A long coil spring cushions the front wheel of an underwater crawler track. It must stay straight and centred on its rod, and its paint must not be rubbed through. We need what goes between the two, for 120 springs a year.

The rod is 20 mm bright stainless bar, and runs through the spring's whole length. The spring is 39 mm inside. As fitted, it fills 295 mm between a washer and a cup; when the wheel takes a knock the cup comes 12 mm nearer. Nothing may block that stroke. The spring carries the axial load of up to 8.4 kN, and the guide none of it. Silt and water reach everything here.

The guide touches painted wire, so it should be soft enough to spare the paint and must not corrode. Acetal rod, turned, drilled and reamed, does both.

Its outside is 37.5 mm, 1.5 mm under the spring's bore, so the coils can move but not bow far. The bore is 19.9 mm, a press on the 20 mm rod, which keeps the guides from wandering without a fastener. It is reamed, for a drill can miss its size by the whole 0.1 mm of the press. Pushed on cold, each guide would take about 6 kN (6.5 MPa on 5,800 mm², friction 0.15). In water of 90 °C its bore grows by 0.15 mm, and it slides on by gloved hand.

At full stroke 283 mm remain between washer and cup. Three guides of 93 mm make 279 mm, so 4 mm stay free and the guides never carry the spring's load. One sleeve of that length would need a deep, true bore and a long press; 93 mm is easy to drill and ream. Chamfers of 1.5 mm lead the coils over the joints.

CAD program (CadQuery, mm):

```python
"""Spring guide."""

import cadquery as cq

YOKE_Y = -300
YOKE_BASE_T = 20
RECOIL = 12
PUSH_ROD_D = 20
SPRING_D = 65
SPRING_WIRE = 13
SPRING_PLAY = 1.5
CUP_Y = 20

SPRING_WASHER_T = 5
SPRING_Y = YOKE_Y + YOKE_BASE_T + SPRING_WASHER_T
SPRING_L, SPRING_BORE = CUP_Y - SPRING_Y, SPRING_D - 2 * SPRING_WIRE
SPRING_GUIDES, SPRING_GUIDE_BORE = 3, PUSH_ROD_D - 0.1
SPRING_GUIDE_L = (SPRING_L - RECOIL - 4) / SPRING_GUIDES


def make_spring_guide():
    """Acetal. Three, pressed onto the push rod, keep the spring centred and straight, and spare its paint"""
    return (
        cq.Workplane("XY")
        .circle((SPRING_BORE - SPRING_PLAY) / 2)
        .circle(SPRING_GUIDE_BORE / 2)
        .extrude(SPRING_GUIDE_L)
        .faces("<Z or >Z")
        .edges()
        .chamfer(1.5)
    )


result = make_spring_guide()
```
